- Function: drives a block plane's blade feed when a knob is turned, and holds the setting by its own friction.
- Datum: the face on which the knob's neck seats; forward is into the body.
- Body: M6 × 1 tapped hole, its mouth 11.9 mm forward of the datum in the middle setting. The screw travels 5.8 mm forward and 4 mm back from there.
- Knob: brass, 7.5 mm neck with a 5 mm reamed bore, 10.5 mm deep. It must not slip at 0.7 N m.
- A 2 mm thick sheet tail with an 8 mm hole turns on the neck. The screw must push its front face.
- Thrust: up to 545 N either way.
- Workshop damp and dust.
- Quantity: 20,000 a year.

Thread, collar and spigot lie on one axis, so the piece is cold headed from C10C wire, thread rolled and zinc plated. Little metal is wasted, and the rolled thread is smooth to turn.

The M6 shank is 24 mm long, ahead of a 2 mm collar. At the rearmost setting about 10 mm of it is still in the body, which is ample for 545 N. The tip is tapered to start easily.

The collar is 9.5 mm across, so it overlaps the 8 mm hole in the sheet tail by 0.75 mm all round. Its rear face is also the seat for the knob.

The spigot has a straight knurl, 5.1 mm over its crests and so 0.1 mm over the knob's bore, for a press fit without a pin. A plain spigot of that size will not do: 0.1 mm on 5 mm would stretch the brass by up to 2%, far past its yield, and the knob could split or slip. The knurl's 36 teeth are rolled up from about 4.9 mm. Their crests bite 0.05 mm deep into the bore, and the brass that they push aside has room between them. At the bore's wall 0.7 N m is 280 N; over 36 flanks of 0.05 × 8.2 mm that is 19 MPa, which brass bears easily. The spigot stays plain, at 4.9 mm, for its first 1 mm, so that the knurling rolls clear the collar. It is 10 mm long and stops 0.5 mm short of the end of the bore. Its end is chamfered to enter.

The part in FreeCAD (millimetres):

```python
"""Depth screw."""

import FreeCAD as App
import Part
from FreeCAD import Vector

THREAD_L = 24
COLLAR_D = 9.5
COLLAR_T = 2
SPIGOT_D = 5.1  # over the crests of its straight knurl, which bite into the knob's 5 mm bore
SPIGOT_L = 10
BLANK_D = 4.9  # the spigot before it is knurled
KNURL_Z = 1  # plain up to here, so that the rolls clear the collar
KNURL_TEETH = 36
KNURL_DEPTH = 0.2
DEPTH_SCREW = [(0, -THREAD_L - COLLAR_T), (2.4, -THREAD_L - COLLAR_T), (3, 0.6 - THREAD_L - COLLAR_T), (3, -COLLAR_T), (COLLAR_D / 2, -COLLAR_T), (COLLAR_D / 2, 0),
               (BLANK_D / 2, 0), (BLANK_D / 2, KNURL_Z), (SPIGOT_D / 2, KNURL_Z), (SPIGOT_D / 2, SPIGOT_L - 0.8), (SPIGOT_D / 2 - 0.3, SPIGOT_L), (0, SPIGOT_L)]

profile = Part.makePolygon([Vector(x, 0, z) for x, z in DEPTH_SCREW + DEPTH_SCREW[:1]])
screw = Part.Face(profile).revolve(Vector(0, 0, 0), Vector(0, 0, 1), 360)
# The knurl's V grooves, the first of them half a tooth round
r = SPIGOT_D / 2
square = Part.makePolygon([Vector(r + KNURL_DEPTH, 0, KNURL_Z), Vector(r, KNURL_DEPTH, KNURL_Z), Vector(r - KNURL_DEPTH, 0, KNURL_Z),
                           Vector(r, -KNURL_DEPTH, KNURL_Z), Vector(r + KNURL_DEPTH, 0, KNURL_Z)])
groove = Part.Face(square).extrude(Vector(0, 0, SPIGOT_L - KNURL_Z))
grooves = [groove.rotated(Vector(0, 0, 0), Vector(0, 0, 1), (i + 0.5) * 360 / KNURL_TEETH) for i in range(KNURL_TEETH)]

result = screw.cut(grooves).removeSplitter()
Part.show(result)
```
